- A second-colour trim piece for the back of a robotic mower's green cover. It frames the control panel and hides the panel's front joint.
- Datum: ground under the rear axle; x across, y aft, z up, in mm.
- It lies on the cover's domed skin, supplied as a surface. Skin heights: 221 at (68, -62), 213 at (64, -128), 222 at (-59, -62), 208 at (0, -186), 197 at (-60, -208).
- At these five points the cover has recesses, 7 across and about 6 deep, with 3.2 holes for 2.9 screws from inside.
- Control panel: an oval 97 × 84, centred on (0, -36), which must stay open.
- A hand dial turns at (0, -124). Nine scale marks in the cover stand round it, between radii of 35.5 and 40.5; leave a radius of 41 free.
- The opened battery hatch needs everything behind y 25.
- Sun, rain and wiping; no working load. 20,000 a year.

This piece is all surface: it must follow a domed skin closely, keep its colour outdoors and show no screws. Injection-moulded ASA does that.

The outline is a comma that starts ahead of the dial, passes round one side of it and widens round the panel. Its underside starts 0.2 mm above the skin, so small errors in either moulding don't make it rock.

The edge is 1.1 mm thick. From there the top swells to about 8.6 mm above the skin, and the underside rises with it, so the wall is only about 2.4 mm at the crown. A solid crown would sink and take long to cool.

Five 5.8 mm bosses reach down into the recesses with 0.6 mm of play all round. The screws from inside enter them and locate the trim. The panel's oval is cut through with 1° of draft.

Between dial and panel the edge curves round the dial, just outside a radius of 41. A straighter edge, about 36 mm from the dial's centre, would come 5 mm too near and cover the outer 2 mm or so of two scale marks. The strip that remains ahead of the panel is about 4.5 mm wide at its narrowest; it rises to about 3 mm above the skin there, which still hides the panel's joint.

The model, in FreeCAD:

```python
"""Top inlay."""

import math

import FreeCAD as App
import Part
from FreeCAD import Vector

DRAFT = 1
FINE_DRAFT = 0.6
UP = Vector(0, 0, 1)
PILOT = {2.9: 2.3, 3.5: 2.8, 4.2: 3.35}  # cored holes for thread-forming screws
SEAM = 98
SEAM_GAP = 1
SKIN_TOP = 225
SKIN_ROWS = [(SEAM + SEAM_GAP, -330, 128, 157, -167, 2.1, 7, 0.21), (133, -327, 126, 144, -172, 2.1, 7, 0.14), (165, -328, 117, 132, -168, 2.1, 7, 0.12),
             (191, -308, 106, 111, -132, 2, 6, 0.1), (212, -193, 92, 105, -55, 2, 6, 0.03), (224, -93, 64, 108, 0, 2, 5, 0), (SKIN_TOP, -56, 0, 36, -28, 2, 2.5, 0)]
SCOOP_X, SCOOP_LEAN = 116.5, 4  # flat of the wheel wells
SCOOP_FLARES = ((-69, 69), (40, 225))  # where the flat ends ahead and behind, and the radius it runs out with
INLAY_ROWS = [(-50, -252, -47, -251, 0.4, 2, 0), (-58, -243, -47, -242, 2, 2, 0), (-66, -227, -53, -227, 2.6, 2, 0), (-70, -208, -54, -215, 3, 2, 0),
              (-62, -192, -49, -208, 3.2, 2, 0), (-40, -184, -33, -204, 3.6, 2, 0), (-13, -177, -3, -201, 4.2, 2, -0.1), (14, -167, 28, -194, 5, 2, -0.2),
              (32, -155, 56, -180, 5.5, 2, -0.3), (42, -139, 80, -152, 6, 2, -0.3), (44, -123, 93, -116, 6.5, 2, -0.35), (40, -107, 92, -76, 7, 2.2, -0.35),
              (31, -96, 82, -34, 7, 2.8, -0.2), (20, -87.7, 59, 3, 7, 3.6, 0), (7, -83.2, 23, 16, 7, 5, 0.3), (-8, -83.4, -14, 16, 7, 5, 0.35),  # the inner edge leaves a radius of 41 free round the dial
              (-26, -89, -44, 7, 7, 4, 0.15), (-44, -91, -64, -11, 5.5, 3, 0), (-58, -87, -74, -35, 3.5, 2.4, 0), (-68, -77, -76, -54, 1.5, 2, 0), (-73, -68, -74, -65, 0.2, 2, 0)]
INLAY_GAP, INLAY_EDGE, INLAY_WALL = 0.2, 1.1, 2.4
INLAY_SCREWS, INLAY_CUP = ((68, -62), (64, -128), (-59, -62), (0, -186), (-60, -208)), 6
CONSOLE_Y = -36
CONSOLE = (48.5, 42)
CONSOLE_FLOOR = 217.5


def tan(degrees):
    return math.tan(math.radians(degrees))


def peg(at, way, length, d, draft=DRAFT):
    """A round boss or core pin: d across at its root, and tapering by the draft."""
    return Part.makeCone(d / 2, d / 2 - length * tan(draft), length, at, way)


def pilot(at, way, depth, screw):
    """The cored hole for a thread-forming screw, with its lead-in."""
    mouth = Part.makeCone(PILOT[screw] / 2 + 0.4, PILOT[screw] / 2 - 0.1, 0.6, at, way)
    return peg(at, way, depth, PILOT[screw], 0.55).fuse(mouth)


def oval(y, half_axes, start, end, draft=DRAFT, grow=0):
    rims = [Part.Wire(Part.Ellipse(Vector(0, y, z), half_axes[0] + g, half_axes[1] + g).toShape())
            for z, g in ((start, grow), (end, grow - abs(end - start) * tan(draft)))]
    return Part.makeLoft(rims, True, True)


def fair(rows, steps):
    """More rows, on a smooth curve through the given ones."""
    ends = [[2 * a - b for a, b in zip(*pair)] for pair in (rows[:2], rows[:-3:-1])]
    padded, out = [ends[0], *rows, ends[1]], []
    for four in zip(padded, padded[1:], padded[2:], padded[3:]):
        for t in (k / steps for k in range(steps)):
            out.append([b + t * (c - a + t * (2 * a - 5 * b + 4 * c - d + t * (3 * (b - c) + d - a))) / 2 for a, b, c, d in zip(*four)])
    return [*out, rows[-1]]


def spline(points):
    curve = Part.BSplineCurve()
    curve.interpolate(Points=points, Parameters=[float(k) for k in range(len(points))])
    return curve.toShape()


def strip(top, bottom):
    """A closed section between two curves."""
    return Part.Wire([spline(top), Part.makeLine(top[-1], bottom[-1]), spline(bottom[::-1]), Part.makeLine(bottom[0], top[0])])


def skin_row(t):
    rows = SKIN_ROWS
    while len(rows) > 1:
        rows = [[u + (v - u) * t for u, v in zip(a, b)] for a, b in zip(rows, rows[1:])]
    return rows[0]


def scooped(x, y, z):
    """A half width, blended into the wheel well."""
    (front, front_r), (rear, rear_r) = SCOOP_FLARES
    well = SCOOP_X - (z - SEAM) * tan(SCOOP_LEAN) + max(front - y, 0) ** 2 / (2 * front_r) + max(y - rear, 0) ** 2 / (2 * rear_r)
    return x / (1 + (x / well) ** 50) ** (1 / 50)


def skin_z(x, y):
    """The skin's height over a point of the plan."""
    low, high = 0, 1
    for _ in range(30):
        t = (low + high) / 2
        z, nose, tail, half, widest, ahead, behind, taper = skin_row(t)
        s, n, cut = ((widest - y) / (widest - nose), ahead, 0) if y < widest else ((y - widest) / (tail - widest), behind, taper)
        low, high = (t, high) if s < 1 and abs(x) <= scooped(half * (1 - s ** n) ** (1 / n) * (1 - cut * s * s), y, z) else (low, t)
    return z


def inlay_seat(x, y):
    return round(skin_z(x, y)) - INLAY_CUP


def inlay_body(under=None, trim=0):
    """The comma on the shell's back; with under, what lies below that share of its wall."""
    sections, rows = [], fair(INLAY_ROWS, 3)
    for x0, y0, x1, y1, crown, fullness, lean in rows[1:-1] if trim else rows:
        top, bottom = [], []
        for s in ((1 - math.cos(math.pi * k / 10)) / 4 + k / 20 for k in range(11)):
            s = trim + s * (1 - 2 * trim)
            x, y, swell = x0 + (x1 - x0) * s, y0 + (y1 - y0) * s, (1 - abs(2 * s - 1) ** fullness) * (1 + lean * (2 * s - 1))
            base = skin_z(x, y) + INLAY_GAP
            high, low = base + INLAY_EDGE + crown * swell, base + max(crown - INLAY_WALL + INLAY_EDGE, crown / 3) * swell
            top.append(Vector(x, y, low + (high - low) * under if under else high))
            bottom.append(Vector(x, y, base - 12 if under else low))
        sections.append(strip(top, bottom))
    return Part.makeLoft(sections, True, False, False, 8)


def inlay_boss_height(body, x, y):
    """From a boss's seat up into the inlay's wall."""
    line = Part.makeLine(Vector(x, y, 0), Vector(x, y, 300))
    return min(v.Z for v in body.common(line).Vertexes) + 1 - inlay_seat(x, y)


body = inlay_body()
core = inlay_body(0.5, 0.03)
bosses = [(Vector(x, y, inlay_seat(x, y)), inlay_boss_height(body, x, y)) for x, y in INLAY_SCREWS]

inlay = body.cut(oval(CONSOLE_Y, CONSOLE, CONSOLE_FLOOR, 240, -DRAFT, 0.1))
for seat, height in bosses:
    inlay = inlay.fuse(peg(seat, UP, height + 3, 5.8, -FINE_DRAFT).common(core))
for seat, height in bosses:
    inlay = inlay.cut(pilot(seat, UP, height - 0.6, 2.9))

result = inlay
Part.show(result)
```
